This piece carries and cools a 70 W motor on its machine and holds the front bearing. 1,800 a year. Datum: mounting face, z rearward, angles seen from behind.

- Machine plate: 16 H7 bore, 4 mm deep; M3 threads on a 48 mm circle at 45°, with 5.5 mm screw heads on the motor's side; 40 mm square frame.
- Bearing: 13 × 5 mm, z 0 to 5, fixed with retaining compound, 69 N radial, 17 N pushing forward.
- Stator: face at z 6.3, bore 22 mm, 40 mm square with 6.5 mm corner notches. The rotor starts at z 8.4.
- Winding ends: a ring of 37.4 mm outside and 22.3 mm inside reaches 3.5 mm forward of the stator; four 1.1 mm pegs on a 35.8 mm circle at 45° reach 5 mm.
- Four M2 tie screws, radius 21 mm, at 32.5° and every 90°; heads 1.7 mm high, washers 3.9 mm, below the mounting face.
- A 2 mm dowel, radius 21 mm, 237.5°, takes 0.33 N m.

The bearing must run true to both the stator and the machine, and heat must cross into the plate. That suggests aluminium 6061-T6, milled from solid: at 1,800 a year a casting tool would still leave every seat to machine.

The 13.02 mm seat and the 21.99 mm spigot are cut in one set-up. The spigot stands 1.5 mm into the stator and stays 0.6 mm clear of the rotor. The boss, 16 h7 and 3 mm high, narrows the bore to 11.5 mm, and that lip takes the bearing's forward push. The boss has a 0.2 mm fillet at its root. Level with the face, it would hold the flange up to 0.2 mm off a plate whose bore has a sharp edge, and the motor would cool badly. So the root lies in a groove in the mounting face, 1 mm wide and 0.3 mm deep: the fillet ends 0.1 mm below the face, and the plate's bore needs no chamfer. The groove costs about 4% of the contact with the plate, and lies under the spigot's wall, where the metal is thick.

A room 38 mm wide and 3.8 mm deep clears the winding ring by 0.3 mm outside and in depth; the spigot clears its inside by 0.155 mm. Four small pockets go 1.4 mm deeper for the pegs, so most of the floor can stay 2.5 mm thick.

The ears are 4.6 mm thick under the M3 heads. Tie-screw recesses are 2 mm deep, which puts the heads 0.3 mm below the face, and they open to the side. The dowel hole is blind, reamed 3 mm deep.

The model, in CadQuery:

```python
"""Front flange."""

import math
import cadquery as cq

SIDE = 40
HALF = SIDE / 2
NOTCH, NOTCH_R = 13.5, 3.5  # corner notches clear the heads of M3 mounting screws
CORNER_R, EDGE = 0.5, 0.25
QUARTERS = (0, 90, 180, 270)
BORE = 22
DOWEL_D = 2
DOWEL_IN = 3
DOWEL_DRILL = 3.8
DOWEL_HOLE = DOWEL_D + 0.02  # room for retaining compound
DOWEL_ANGLE = 237.5
FLANGE_T, EAR_T = 6.3, 4.6
BOSS_D, BOSS_H, BOSS_MOUTH, BOSS_ROOT = 16, 3, 11.5, 0.2  # centring boss, h7
BOSS_GROOVE_W, BOSS_GROOVE_DEPTH = 1, 0.3  # sinks the boss's root fillet, so the face seats on a plate with a sharp-edged bore
MOUNT_CIRCLE, MOUNT_D, MOUNT_EDGE = 48, 3.2, 0.15  # for M3, ISO 273 fine
TIE_CIRCLE, TIE_ANGLE, TIE_HOLE = 42, 32.5, 2.2
TIE_POCKET_W = 4.6
TIE_POCKET_DEPTH = 2
SPIGOT_D, SPIGOT_H = BORE - 0.01, 1.5  # centres the flange in the stator's bore
COIL_ROOM_D, FRONT_ROOM_DEPTH = 38, 3.8
PEG_WAY_CIRCLE, PEG_WAY_DEPTH = 35.6, 1.4
LEAD_IN = 0.3
FRONT_BEARING = (6, 13, 5, 8.2)  # 686ZZ
SEAT_D = FRONT_BEARING[1] + 0.02


def turned(point, angle):
    """A point turned about the shaft's axis."""
    c, s = math.cos(math.radians(angle)), math.sin(math.radians(angle))
    return (point[0] * c - point[1] * s, point[0] * s + point[1] * c)


def all_round(corners):
    return [turned(corner, angle) for angle in QUARTERS for corner in corners]


TIE_HOLES = all_round([turned((TIE_CIRCLE / 2, 0), TIE_ANGLE)])
MOUNT_HOLES = all_round([turned((MOUNT_CIRCLE / 2, 0), 45)])
DOWEL_AT = turned((TIE_CIRCLE / 2, 0), DOWEL_ANGLE)
PEG_WAYS = all_round([turned((PEG_WAY_CIRCLE / 2, 0), 45)])  # room for the winding ring's pegs


def on_side(edge):
    """Whether an upright edge lies on a side of the square."""
    center = edge.Center()
    return max(abs(center.x), abs(center.y)) > HALF - 0.001


def cylinder(diameter, bottom, top):
    """A cylinder about the shaft's axis."""
    return cq.Workplane("XY", origin=(0, 0, bottom)).circle(diameter / 2).extrude(top - bottom)


def notched_square():
    """The body's section above the ears."""
    corners = all_round([(HALF, NOTCH), (NOTCH, NOTCH), (NOTCH, HALF)])
    body = cq.Workplane("XY", origin=(0, 0, EAR_T)).polyline(corners).close().extrude(FLANGE_T - EAR_T)
    body = body.edges("|Z").filter(lambda e: not on_side(e)).fillet(NOTCH_R)
    return body.edges("|Z").filter(on_side).fillet(CORNER_R)


def tie_pocket():
    """The recess for a tie screw's head, open to the nearest side."""
    x, y = TIE_HOLES[0]
    return (
        cq.Workplane("XY")
        .moveTo(x + TIE_POCKET_W / 2, y)
        .slot2D(2 * TIE_POCKET_W, TIE_POCKET_W)
        .extrude(TIE_POCKET_DEPTH)
    )


def flange_face():
    face = cq.Workplane("XY").rect(SIDE, SIDE).extrude(TIE_POCKET_DEPTH)
    for angle in QUARTERS:
        face = face.cut(tie_pocket().rotate((0, 0, 0), (0, 0, 1), angle))
    face = face.edges("|Z").filter(on_side).fillet(CORNER_R)
    return face.faces("<Z").edges().chamfer(EDGE)


def dowel_hole():
    """A blind hole that runs to -z: drilled with a flat bottom, reamed and chamfered."""
    reamed, drilled = DOWEL_HOLE / 2, DOWEL_D / 2 - 0.05
    return (
        cq.Workplane("XZ")
        .polyline([(0, 0), (0, -DOWEL_DRILL), (drilled, -DOWEL_DRILL), (drilled, -DOWEL_IN), (reamed, -DOWEL_IN), (reamed, -MOUNT_EDGE), (reamed + MOUNT_EDGE, 0)])
        .close()
        .revolve(360, (0, 0), (0, 1))
    )


ears = (
    cq.Workplane("XY", origin=(0, 0, TIE_POCKET_DEPTH))
    .rect(SIDE, SIDE)
    .extrude(EAR_T - TIE_POCKET_DEPTH)
    .edges("|Z")
    .fillet(CORNER_R)
)
flange = flange_face().union(ears).union(notched_square())

# centring boss
flange = (
    flange.cut(cylinder(BOSS_D + 2 * BOSS_GROOVE_W, 0, BOSS_GROOVE_DEPTH))
    .union(cylinder(BOSS_D, -BOSS_H, BOSS_GROOVE_DEPTH))
    .edges(
        cq.selectors.BoxSelector(
            (-BOSS_D / 2 - 0.5, -BOSS_D / 2 - 0.5, BOSS_GROOVE_DEPTH - 0.1),
            (BOSS_D / 2 + 0.5, BOSS_D / 2 + 0.5, BOSS_GROOVE_DEPTH + 0.1),
            boundingbox=True,
        )
    )
    .fillet(BOSS_ROOT)
)

# coil room, spigot and peg ways
room_floor = FLANGE_T - FRONT_ROOM_DEPTH
peg_ways = (
    cq.Workplane("XY", origin=(0, 0, room_floor))
    .pushPoints(PEG_WAYS)
    .circle(TIE_HOLE / 2)
    .extrude(-PEG_WAY_DEPTH)
)
flange = (
    flange.cut(cylinder(COIL_ROOM_D, room_floor, FLANGE_T))
    .union(cylinder(SPIGOT_D, room_floor, FLANGE_T + SPIGOT_H))
    .cut(peg_ways)
    .cut(dowel_hole().translate((*DOWEL_AT, FLANGE_T)))
)

# bearing seat and screw holes
flange = (
    flange.cut(cylinder(SEAT_D, 0, FLANGE_T + SPIGOT_H))
    .cut(cylinder(BOSS_MOUTH, -BOSS_H, FLANGE_T))
    .pushPoints(TIE_HOLES)
    .circle(TIE_HOLE / 2)
    .cutThruAll()
    .copyWorkplane(cq.Workplane("back"))
    .pushPoints(MOUNT_HOLES)
    .cskHole(MOUNT_D, MOUNT_D + 2 * MOUNT_EDGE, 90)
)

flange = flange.faces("<Z").edges().chamfer(EDGE)
flange = flange.faces(">Z").edges().chamfer(LEAD_IN)

result = flange
```
